- The cylinder in which a piston presses out soft-serve. It lifts out by hand for washing every four hours.
- Datum: the ledge that it stands on, z = 0.
- Outside it: a steel barrel of 66 mm bore. Above it: a fixed face at z = 87.
- Two O-rings, 56 × 3.5 mm, seal in its bore on groove floors of 56.4 mm, and want a fifth of squeeze. One stays at z = 4; the piston's travels from z = 13 to 73.
- Pressure: 2.8 bar.
- Cold mix, then a rinse at 71 °C after each cone. The mix must not chill the steel.
- Food contact. 120 a year.

The seal sets the bore: at 62 mm the ring has 2.8 mm of its 3.5, a squeeze of a fifth. Acetal suits food, insulates the mix from the steel and lets the rings slide.

Heat sets the outside. From 20 to 71 °C acetal grows by about 0.56 %: 0.37 mm on the diameter and 0.49 mm on the length. So the liner is 65.5 mm across and 86.5 long, with 0.5 mm free each way, and it won't jam in the barrel.

That leaves a 1.75 mm wall, in which 2.8 bar makes 0.28 × 31 / 1.75 = 5 N/mm².

Each end opens to 63.8 mm over 2 mm, so that an O-ring slides in without being cut. Both ends are alike, and it can go back either way up. It is simply turned from acetal tube.

The model, in build123d:

```python
"""Liner. The ledge that it stands on, z = 0 in the brief, is at z = -23 here."""

import math
from build123d import *

def drill(*patterns):
    """Cuts the holes out of the part that is being built."""
    for h in patterns:
        r, over = h.d / 2, 0.1
        if h.sunk[0]:
            line = [(h.sunk[0] / 2, -over), (h.sunk[0] / 2, h.sunk[1]), (r, h.sunk[1])]
        else:
            line = [(r + h.mouth + over, -over), (r, h.mouth)] if h.mouth else [(r, -over)]
        if h.blind and h.kind != "seat":
            line += [(r, h.depth), *([(h.core / 2, h.depth), (h.core / 2, h.drilled)] if h.core < h.d else []), (0, h.drilled + h.core / 2 * math.tan(math.radians(20)))]
        else:
            line += [(r, h.depth), (0, h.depth)]
        tool = spun([(0, -over), *line])
        add([tool.moved(Plane(Vector(p), z_dir=h.way).location) for p in h.at], mode=Mode.SUBTRACT)


def outline(points, plane=Plane.XY):
    """A face through corners (u, v) or (u, v, radius)."""
    face = Face(Wire.make_polygon([(p[0], p[1], 0) for p in points]))
    for p in points:
        if len(p) > 2:
            face = face.fillet_2d(p[2], [min(face.vertices(), key=lambda v: math.hypot(v.X - p[0], v.Y - p[1]))])
    return face.moved(plane.location)


def section(points):
    """The half section of a round piece about Z, through corners (radius, z)."""
    return outline(points, Plane.XZ)


def spun(points):
    return Solid.revolve(section(points), 360, Axis.Z)


def round_piece(corners, *holes):
    with BuildPart() as piece:
        revolve(section(corners), Axis.Z)
        drill(*holes)
    return piece.part


BARREL_D = 72
BARREL_WALL = 3
BULKHEAD_Z = 64
BORE_D = 62
SEAL_LEAD_IN = 0.9
BARREL_BORE = BARREL_D - 2 * BARREL_WALL
LINER_D = BARREL_BORE - 0.5
LINER_Z = (-23, BULKHEAD_Z - 0.5)
LINER = [(BORE_D / 2 + SEAL_LEAD_IN, LINER_Z[0]), (LINER_D / 2, LINER_Z[0]), (LINER_D / 2, LINER_Z[1]), (BORE_D / 2 + SEAL_LEAD_IN, LINER_Z[1]), (BORE_D / 2, LINER_Z[1] - 2), (BORE_D / 2, LINER_Z[0] + 2)]

result = round_piece(LINER)
```
